This wheel takes the drive in a steering servo's third gear stage and passes it to a pinion fixed in its middle. Heights are from the gear's upper thrust face, negative downward.
- Driven by a 9-tooth pinion, module 0.4, 25°, shift +0.35, 9 mm away, with full teeth from -3.05 to +0.25 mm.
- Carried on an 11-tooth pinion, module 0.5, 25°, shift +0.4, whose teeth are turned down to 5.8 mm to enter the wheel from below.
- The output shaft, 6.7 mm across, passes 11 mm from the axis. The output wheel's top face is at -3.0 mm.
- A fixed pad faces it at +0.05 mm.
- Ratio 4:1; 1.05 N m in a jam; about 265 rpm; greased.
- 1,500 a year are needed.

Nine teeth and 4:1 give 36 teeth, with a shift of -0.35 to hold the 9 mm centres. The tips are 14.92 mm across and pass the output shaft with 0.19 mm to spare.

The tooth force is 1.05 / 0.0072 = 146 N, so I use nearly all the height there is: a 2.8 mm face, 0.2 mm clear of the output wheel. The wheel is turned from stainless 420, broached, hobbed and hardened.

The hole is broached to the shape of the pinion's shortened teeth, with 0.015 mm of press on their tips. Eleven teeth carry the torque. A plain press on a 5.8 mm spigot would have to hold 1.05 N m by friction alone. A countersink on the lower side centres the pinion as it goes in. The pinion's full teeth stop the wheel from below and the fixed pad keeps it on from above, so a light press is enough.

CAD program (FreeCAD, mm):

```python
"""Third wheel, drawn upside down: its upper thrust face is on z = 0, and its countersunk lower side is at z = 2.8."""

import FreeCAD as App
import Part
from FreeCAD import Vector
from math import acos, cos, degrees, pi, radians, sin, tan


class Gear:
    def __init__(self, module, teeth, pressure, shift, addendum):
        self.module = module
        self.teeth = teeth
        self.pressure = pressure
        self.shift = shift
        self.addendum = addendum


WHEEL_3 = Gear(0.4, 36, 25, -0.35, 1)
PINION_3 = Gear(0.5, 11, 25, 0.4, 0.9)
BACKLASH = 0.015
PRESS = 0.015
SPIGOT_3 = 5.8
MOUTH_WIDER = 0.3
WHEEL_3_FACE = 2.8


def polar(r, angle):
    return Vector(r * cos(radians(angle)), r * sin(radians(angle)), 0)


def arc(r, start, size):
    return Part.Arc(polar(r, start), polar(r, start + size / 2), polar(r, start + size)).toShape()


def tip_d(gear):
    return gear.module * (gear.teeth + 2 * gear.shift + 2 * gear.addendum)


def root_d(gear):
    return gear.module * (gear.teeth + 2 * gear.shift - 2.5)


def half_tooth(gear, r, thinner):
    """Half the angle of an involute tooth at radius r, in degrees."""
    pitch_r, pressure = gear.module * gear.teeth / 2, radians(gear.pressure)
    at_r = acos(min(pitch_r * cos(pressure) / r, 1))
    thick = gear.module * (pi / 2 + 2 * gear.shift * tan(pressure)) - thinner
    return degrees(thick / (2 * pitch_r) + tan(pressure) - pressure - tan(at_r) + at_r)


def teeth(gear, tip=None, root=None, thinner=BACKLASH):
    """The outline of a spur gear or spline, with a tooth on +x. Inside the base circle the flanks are radial."""
    outer, inner, pitch = (tip or tip_d(gear)) / 2, (root or root_d(gear)) / 2, 360 / gear.teeth
    foot = max(inner, gear.module * gear.teeth / 2 * cos(radians(gear.pressure)))
    radii = (foot, 0.55 * foot + 0.45 * outer, outer)
    halves = [half_tooth(gear, r, thinner) for r in radii]
    edges = []
    for k in range(gear.teeth):
        for side in (-1, 1):
            flank = [polar(r, k * pitch + side * h) for r, h in zip(radii, halves)]
            edges.append(Part.Arc(*flank).toShape())
            if foot > inner:
                edges.append(Part.LineSegment(polar(inner, k * pitch + side * halves[0]), flank[0]).toShape())
        edges.append(arc(outer, k * pitch - halves[2], 2 * halves[2]))
        edges.append(arc(inner, k * pitch + halves[0], pitch - 2 * halves[0]))
    return Part.Face(Part.Wire(Part.sortEdges(edges)[0]))


def spline_pilot(pinion):
    """The drilled hole that a wheel's spline is broached from."""
    return round(root_d(pinion) + 0.9 * pinion.module, 1)


def wheel_spline(pinion, spigot):
    """The hole in a wheel that grips the shortened teeth of its pinion."""
    return teeth(pinion, spigot - PRESS, spline_pilot(pinion))


def pinion_seat(gear, spigot, deep):
    """The splined hole of a wheel with its countersink, down from z = 0."""
    outline, r = wheel_spline(gear, spigot), (spigot + MOUTH_WIDER) / 2
    hole = outline.extrude(Vector(0, 0, -deep))
    cone = Part.makeCone(r - 0.7, r, 0.7, Vector(0, 0, -0.7))
    return hole.fuse(cone).removeSplitter()


gear = WHEEL_3
face = WHEEL_3_FACE
its_pinion = PINION_3
spigot = SPIGOT_3

outline, hole = teeth(gear), pinion_seat(its_pinion, spigot, face)
wheel = outline.extrude(Vector(0, 0, face))
wheel = wheel.cut(hole.translated(Vector(0, 0, face)))

result = wheel.removeSplitter()
Part.show(result)
```
